A battery tray slides sideways into a vehicle along a base plate. It needs a guide at each side, so that slots at its far end meet their fixings. Ten guides are needed a year.

Datum: x from the batteries' middle toward the opening, y from the track's centre line.
- The tray is 160 mm wide, with upright lips 18 mm high. Its lower outside edges are rounded to 4 mm.
- Side play should be 0.5 mm.
- The base plate has M4 threads at x = 140 and 260, y = ±91.5.
- Corner brackets stand at the opening, from x = 321. Their inner faces are 99 mm from the centre line on one side and 85 mm on the other, so the tray may come in well off line.
- The pack weighs 8.8 kg and is changed often, by one person, without grease.

Metal on metal would score the tray, so I use acetal, which slides dry. Its face must reach above the tray's 4 mm edge radius. Sheet of 8 mm does, and leaves 4 mm of flat contact.

The guide is 195 mm long, from x = 125 to 320, just short of the brackets. Its straight face lies 80.5 mm from the centre line. At worst the tray touches the far bracket at 99 mm, so it is 18.5 mm outside that face. The last 45 mm of the guide therefore fall back by 19 mm and lead it in.

At 22 mm wide, the strip has room for two 4.5 mm screw holes, 11 mm behind the face, and keeps 3 mm at its tip. The outline is cut by laser with 1 mm corners, and the holes are drilled. Both ends of the thickness are alike, so the same piece turned over serves the other side.

The model, in build123d:

```python
"""Tray guide. The tray runs along its face at y = 0; turned over, it serves on the other side.

Here x starts at the guide's inner end, which is x = 125 in the brief, and the face lies 80.5 from the track's centre line.
"""

from build123d import *

CLEARANCE = {3: 3.4, 4: 4.5, 5: 5.5, 6: 6.6, 8: 9}
GUIDE = (195, 22, 8)
GUIDE_NOSE = (45, 19)
GUIDE_SCREWS = [(x, GUIDE[1] / 2) for x in (15, 135)]

(length, wide, high), (nose, flare) = GUIDE, GUIDE_NOSE
with BuildPart() as guide:
    with BuildSketch() as outline:
        Polygon((0, 0), (length - nose, 0), (length, flare), (length, wide), (0, wide), align=None)
        fillet(outline.vertices(), 1)
    extrude(amount=high)
    with Locations(*GUIDE_SCREWS):
        Hole(CLEARANCE[4] / 2)

result = guide.part
```
